- Joins a motor to an actuator's body and encloses their belt. Origin: screw axis on the body's rear face; y up, z rearward.
- Body: M6 at (±30, ±30), whose bolts seat at z 5.5; 4 mm pin, 3 proud, at (22, -33.5).
- Bearing holder: spigot 39.95 x 4; countersunk M4 at (±21.2, ±21.2). It passes 3,340 N either way.
- Motor adapter: face at z 3, centre (0, 70.2), spigot 40.8 x 2, M4 at ±25.5, ±13 from centre. It shifts ±1.5 in y.
- Belt: z 6.8 to 21.8, outer radii 28.9 and 16.9.
- Cover: joint at z 22; M5 at (±35, 0) and (±35, 70.2); 3 mm pins at (0, -35.5) and (0, 97.5).
- A hand on the motor: 49 N m.
- Room: 90 wide, y -44 to 110.
- Dusty air; 3,000 a year.

A deep, thin-walled box with many bosses, 3,000 times a year, suits die casting in A380. Only joint faces, seats and holes are machined; then it is painted with these masked, as the holder's spigot has only 0.05 mm of play in its bore.

The outline is 80 x 142 mm with 10 mm corners. A 3 mm pad meets the body, so the floor there is 5.5 mm thick, where thrust passes from the holder to the M6 bolts. The wall behind the motor is 3.5 mm, reduced to 2.5 beside the belt for clearance. Both still need a load test, the floor under thrust and the wall under the 49 N m.

Side walls are 2.5 mm at the rim and thicken inward, with drafts of 1.1° outside and 2.4° inside. Bosses for the cover's screws and pins stand against them.

The motor's window is a 41 mm hole lengthened by 3 mm, and its four screw holes are slots, for the tensioning travel. The body's pin enters a blind hole, so it cannot work through to the belt.

The part in build123d (millimetres):

```python
"""Belt case."""

import math
from build123d import *

PAD_T = 3
CASE_T = 22
TOOTH_PITCH = 5
MOTOR_TEETH = 20
SCREW_TEETH = 35
CENTRES = 70.2
PITCH_LINE = 0.57
BELT_BACK = 1.6
MOTOR_PULLEY_D = MOTOR_TEETH * TOOTH_PITCH / math.pi - 2 * PITCH_LINE
SCREW_PULLEY_D = SCREW_TEETH * TOOTH_PITCH / math.pi - 2 * PITCH_LINE
PITCH = {2: 0.4, 2.5: 0.45, 3: 0.5, 4: 0.7, 5: 0.8, 6: 1, 8: 1.25, 16: 2}
TAP_DRILL = {2: 1.6, 2.5: 2.05, 3: 2.5, 4: 3.3, 5: 4.2, 6: 5, 8: 6.8, 16: 14}
CLEAR = {2: 2.4, 2.5: 2.9, 3: 3.4, 4: 4.5, 5: 5.5, 6: 6.6}
SUNK_HEAD = {3: 6.7, 4: 9}
DRILL_POINT, REAM_STOCK, REAM_ROOM = 140, 0.2, 1.5
LEAD_IN = 0.5
FACE_SQUARE = 60
CASE_PIN = (22, -33.5)
CASE_PIN_D = 4
CASE_PIN_ROOM = 3.5


def four(x, y):
    return [(x, y), (-x, y), (-x, -y), (x, -y)]


def around(r, *angles):
    return [(r * math.cos(math.radians(a)), r * math.sin(math.radians(a))) for a in angles]


FACE_HOLES = four(FACE_SQUARE / 2, FACE_SQUARE / 2)
HOLDER_SPIGOT_D = 40
HOLDER_BOLTS = around(30, 45, 135, 225, 315)
CASE_W, CASE_H, CASE_R = 80, 142, 10
CASE_MID = (CASE_H - CASE_W) / 2
PAD_W, PAD_R = 76.5, 10
COVER_BOLTS = [(x, y) for x in (35, -35) for y in (0, CENTRES)]
SEAM = 0.6
OUTER_DRAFT = 1.1
INNER_DRAFT = 2.4
WALL, CASE_FLOOR, BOSS_D, PIN_BOSS_D, COVER_BOLT_THREAD = 2.5, 5.5, 9, 7, 13.5
MOTOR_FLOOR, BELT_ROOM = 6.5, 1.2  # the wall that carries the motor is thicker, except beside the belt
COVER_PINS, COVER_PIN_D, COVER_PIN_DEEP = [(0, CASE_MID + way * 66.5) for way in (1, -1)], 3, 6
SLEEVE_M = 6
ADAPTER_SPIGOT_D = 41
TENSION = 3
ADAPTER_BOLTS = four(25.5, 13)
CUT = Mode.SUBTRACT
FLIP = Rot(180, 0, 0)


def at_height(points, z, turn=Rot()):
    return [Pos(x, y, z) * turn for x, y in points]


def bevelled(corners):
    """A half section's corners (diameter, z, chamfer) as points (radius, z)."""
    plain, points = [Vector(c[0] / 2, c[1]) for c in corners], []
    for k, (corner, here) in enumerate(zip(corners, plain)):
        beside = (plain[k - 1], plain[(k + 1) % len(plain)])
        points += [here + (p - here).normalized() * corner[2] for p in beside] if corner[2:] else [here]
    return [(p.X, p.Y) for p in points]


def half_section(corners):
    with BuildSketch(Plane.XZ) as sketch:
        with BuildLine():
            Polyline(*bevelled(corners), close=True)
        make_face()
    return sketch.sketch


def turned(corners):
    with BuildPart() as piece:
        revolve(half_section(corners), Axis.Z)
    return piece.part


def point_of(drill):
    return drill / 2 / math.tan(math.radians(DRILL_POINT / 2))


def blind(d, deep, drill, drilled):
    """A hole toward -z, finished to d over its depth, that ends in the drill's point."""
    step = [(d, -deep), (drill, -deep)] if d != drill else []
    return turned([(0, 0), (d, 0), *step, (drill, -drilled), (0, -drilled - point_of(drill))])


def tapped(m, deep):
    return blind(m, deep, TAP_DRILL[m], deep + 3 * PITCH[m])


def reamed(d, deep):
    return blind(d, deep, d - REAM_STOCK, deep + REAM_ROOM)


def case_outline(inset=0):
    with BuildSketch() as outline:
        with Locations((0, CASE_MID)):
            RectangleRounded(CASE_W - 2 * inset, CASE_H - 2 * inset, CASE_R - inset)
    return outline.sketch


def belt_room(wall, bosses):
    """The room inside the wall, less the bosses that stand against it: (their places, their diameter)."""
    with BuildSketch() as room:
        add(case_outline(wall))
        for places, d in bosses:
            for x, y in places:
                with Locations(Pos(x, y) * Rot(0, 0, math.degrees(math.atan2(y * (x == 0), x))) * Pos(5, 0)):
                    SlotCenterToCenter(10, d, mode=CUT)
                if x and y < 0:  # it fills its corner
                    with Locations((x + math.copysign(5, x), y - 5)):
                        RectangleRounded(d + 10, d + 10, d / 2, mode=CUT)
        ends = [(e @ t, e % t) for e in room.edges() for t in (0, 1)]
        kinks = [p for p, way in ends if any((p - q).length < 1e-4 and way.cross(other).length > 0.1 for q, other in ends)]
        fillet([v for v in room.vertices() if any((Vector(v) - p).length < 1e-4 for p in kinks)], 2)
    return room.sketch


RIM_BOSSES = [(COVER_BOLTS, BOSS_D), (COVER_PINS, PIN_BOSS_D)]


def case_room(rim, floor):
    with BuildPart() as room:
        extrude(Pos(0, 0, rim) * belt_room(WALL, RIM_BOSSES), floor - rim, taper=INNER_DRAFT)
        fillet(room.edges().group_by(Axis.Z)[0], 0.8)
    return room.part


def motor_land():
    with BuildPart() as land:
        with BuildSketch(Plane.XY.offset(CASE_FLOOR)):
            with Locations((0, PAD_W / 2)):
                Rectangle(CASE_W, CASE_H / 2, align=(Align.CENTER, Align.MIN))
            add(belt_loop(BELT_BACK + BELT_ROOM), mode=CUT)
        extrude(amount=MOTOR_FLOOR - CASE_FLOOR + 1, taper=15)
    return land.part


def case_casting(stock=0):
    """The belt case before drilling, with stock on its two joint faces."""
    rim = CASE_T + stock
    with BuildPart() as case:
        extrude(Pos(0, 0, rim) * case_outline(), PAD_T - rim, taper=OUTER_DRAFT)
        fillet(case.edges().group_by(Axis.Z)[0], 0.5)
        with BuildSketch(Plane.XY.offset(PAD_T)):
            RectangleRounded(PAD_W, PAD_W, PAD_R)
        extrude(amount=-PAD_T - stock, taper=3)
        fillet(case.faces().filter_by(Plane.XY).filter_by_position(Axis.Z, PAD_T - 0.01, PAD_T + 0.01)[0].inner_wires()[0].edges(), 0.5)
        add(case_room(rim, CASE_FLOOR) - motor_land(), mode=CUT)
        add(case_room(rim, MOTOR_FLOOR), mode=CUT)
    return case.part


def motor_window():
    """The adapter's spigot slides here when the belt is tensioned."""
    with BuildSketch() as window:
        with Locations((0, CENTRES)):
            SlotCenterToCenter(TENSION, ADAPTER_SPIGOT_D, rotation=90)
    return window.sketch


def tension_slots():
    with BuildSketch() as slots:
        with Locations(*[(x, y + CENTRES) for x, y in ADAPTER_BOLTS]):
            SlotCenterToCenter(TENSION, CLEAR[4], rotation=90)
    return slots.sketch


def belt_loop(out):
    """The line round both pulleys, so far outside their tips."""
    big, small = SCREW_PULLEY_D / 2 + out, MOTOR_PULLEY_D / 2 + out
    sine = (big - small) / CENTRES
    cosine = math.sqrt(1 - sine ** 2)
    with BuildSketch() as loop:
        with BuildLine():
            ThreePointArc((-big * cosine, big * sine), (0, -big), (big * cosine, big * sine))
            Line((big * cosine, big * sine), (small * cosine, CENTRES + small * sine))
            ThreePointArc((small * cosine, CENTRES + small * sine), (0, CENTRES + small), (-small * cosine, CENTRES + small * sine))
            Line((-small * cosine, CENTRES + small * sine), (-big * cosine, big * sine))
        make_face()
    return loop.sketch


with BuildPart() as case:
    add(case_casting())
    chamfer(case.faces().sort_by(Axis.Z)[-1].outer_wire().edges(), SEAM)
    add(turned([(0, 0), (HOLDER_SPIGOT_D + 2 * LEAD_IN, 0), (HOLDER_SPIGOT_D, LEAD_IN), (HOLDER_SPIGOT_D, CASE_T), (0, CASE_T)]), mode=CUT)
    extrude(motor_window(), MOTOR_FLOOR, mode=CUT)
    extrude(tension_slots(), MOTOR_FLOOR, mode=CUT)
    with Locations(*at_height(FACE_HOLES, CASE_FLOOR)):
        Hole(CLEAR[SLEEVE_M] / 2)
    with Locations(*at_height(HOLDER_BOLTS, CASE_FLOOR)):
        CounterSinkHole(CLEAR[4] / 2, SUNK_HEAD[4] / 2, counter_sink_angle=90)
    with Locations(*at_height([CASE_PIN], 0, FLIP)):  # blind, so that the pin cannot reach the belt
        add(blind(CASE_PIN_D + 0.1, 0, CASE_PIN_D + 0.1, CASE_PIN_ROOM), mode=CUT)
    with Locations(*at_height(COVER_BOLTS, CASE_T)):
        add(tapped(5, COVER_BOLT_THREAD), mode=CUT)
    with Locations(*at_height(COVER_PINS, CASE_T)):
        add(reamed(COVER_PIN_D, COVER_PIN_DEEP), mode=CUT)

result = case.part
```
